- Closes the rear of a robot's base and carries its two cable sockets, a small board, a battery clip and an earth terminal.
- Datum: centre of the base's opening, 170 × 104 mm. Seen from outside, x points left and y down.
- Base: eight M5 threads at x = ±32 and ±94, y = ±62, in a flat face with room for 214 × 160 mm. A gasket lies between.
- Power socket at (0, 28): flange 140 × 43, body through the plate 104 × 34, M4 screws on 130 × 32.
- Signal socket at (44, −27): flange 93 × 43, body 57 × 34, screws on 83 × 32.
- Inside: board at (−53, −23) on four M3 standoffs, 48 × 40; battery clip, M5, at (2, −25); earth lug, M5, at (−77, 14).
- Loads: plugs pushed and pulled by hand.
- IP54.
- 400 a year.

Everything here is flat, so the plate is laser-cut from 4.76 mm mild steel. That thickness gives the M4 socket screws almost seven turns of thread in the plate itself, with no loose nuts behind it.

At 204 × 140 mm it overlaps the opening by 17 to 18 mm, enough for a gasket and the eight 5.5 mm holes. The cutouts are 112 × 35 and 65 × 35 mm. Both socket bodies pass, their flanges cover the edges, and a 20 mm web stays between them.

The inside parts must not add leaks. They hang on clinch studs pressed into reamed holes, two of 5 mm and four of 3 mm, which the studs close. The battery stud lies under the signal socket's flange, so stud heads are sunk flush. The reamed and tapped holes are made in a jig after cutting. The plate is painted, except where the earth lug sits.

The part in CadQuery (millimetres):

```python
"""Connector plate."""

import cadquery as cq

PANEL_W, PANEL_H, PANEL_T = 204, 140, 4.76  # connector plate
PANEL_SCREWS = [(y, z) for y in (-94, -32, 32, 94) for z in (-62, 62)]


def grid(dx, dy):
    """The four corners of a bolt pattern."""
    return [(sx * dx / 2, sy * dy / 2) for sx, sy in ((1, 1), (-1, 1), (-1, -1), (1, -1))]


CLEAR = {3: 3.4, 4: 4.5, 5: 5.5, 6: 6.6, 8: 9, 10: 11, 12: 13.5}

SOCKETS, SOCKET_W = [((0, 28), 140), ((44, -27), 93)], 43  # place and length of two bulkhead housings: size 24 B for power, 10 B for signals
BOARD_AT = (-53, -23)
BOARD_HOLES = grid(48, 40)
EARTH_AT = (-77, 14)
BATTERY_AT = (2, -25)


def shifted(at, spots):
    return [(at[0] + x, at[1] + y) for x, y in spots]


def socket_screws(length):
    return grid(length - 10, SOCKET_W - 11)


def socket_cutout(at, length):
    return (
        cq.Workplane("XY")
        .center(*at)
        .rect(length - 28, SOCKET_W - 8)
        .extrude(PANEL_T)
        .edges("|Z")
        .fillet(3)
    )


PANEL_HOLES = {  # diameter and places; clinch studs close their holes; the socket screws have sealing rings
    "sockets": (4, [spot for at, length in SOCKETS for spot in shifted(at, socket_screws(length))]),  # threads stand at their major diameter
    "studs": (5, [EARTH_AT, BATTERY_AT]),
    "board": (3, shifted(BOARD_AT, BOARD_HOLES)),
}


plate = cq.Workplane("XY").rect(PANEL_W, PANEL_H).extrude(PANEL_T).edges("|Z").fillet(6)

for at, length in SOCKETS:
    plate = plate.cut(socket_cutout(at, length))

for d, spots in [(CLEAR[5], PANEL_SCREWS), *PANEL_HOLES.values()]:
    plate = plate.faces(">Z").workplane(origin=(0, 0, PANEL_T)).pushPoints(spots).hole(d)

result = plate
```
